A dispenser's thin deck is weakened by a large opening and needs props at four places, which makes 1,200 props a year. Each stands on a 2 mm steel floor, over a 4.5 mm hole that is reached from below, and meets the deck's flat underside 58 mm above the floor's top. It carries a hand leaning on the deck with 100 N, in a place that may get splashed, and at two of the places a gutter's end and a plate's edge each lie only 5 mm from the prop's axis.

A prop that only stands and pushes can be a piece of bar. I saw it from 8 mm hexagon aluminium to 58 mm and tap one end M4, 10 mm deep, for a screw through the floor. The top stays plain, since the deck just rests on it.

The neighbours set the width. Across its corners the hexagon measures 9.2 mm, so it reaches 4.6 mm from the axis and clears both neighbours by 0.4 mm however it ends up turned. The flats let a spanner hold it while the screw is tightened, and 2 mm of wall is left round the thread.

Strength doesn't decide anything: 100 N on the 43 mm² beside the thread is 2.3 MPa. Aluminium stands splashes without a coating.

CAD program (build123d, mm):

```python
"""Deck pillar. Props the deck where the trough's opening weakens it."""

from build123d import *

RIGHT = (1, 0, 0)
BACK = (0, 1, 0)
UP = (0, 0, 1)
PITCH = {3: 0.5, 4: 0.7, 5: 0.8, 6: 1, 8: 1.25, 22: 1}
SKIRT_Z = 12
DECK_Z = 75
DECK_T = 3
PILLAR = 8
FLOOR_T = 2
FLOOR_TOP = SKIRT_Z + FLOOR_T
POST_H = DECK_Z - DECK_T - FLOOR_TOP


def facing(point, way, x=None):
    """A place at point with its z along way."""
    return Plane(point, x_dir=x or (BACK if abs(way[0]) > 0.5 else RIGHT), z_dir=way).location


def rounds(points, way, d, length, mode=Mode.ADD):
    """Cylinders that stand on the points and rise along way."""
    with Locations(*[facing(p, way) for p in points]):
        Cylinder(d / 2, length, align=(Align.CENTER, Align.CENTER, Align.MIN), mode=mode)


def holes(points, way, d, depth):
    rounds(points, way, d, depth, Mode.SUBTRACT)


def tapped(points, way, d, depth):
    """Blind threads, drilled three pitches deeper."""
    holes(points, way, d, depth)
    holes(points, way, d - PITCH[d], depth + 3 * PITCH[d])


with BuildPart() as pillar:
    with BuildSketch():
        RegularPolygon(PILLAR / 2, 6, major_radius=False)
    extrude(amount=POST_H)
    tapped([(0, 0, 0)], UP, 4, 10)

result = pillar.part
```
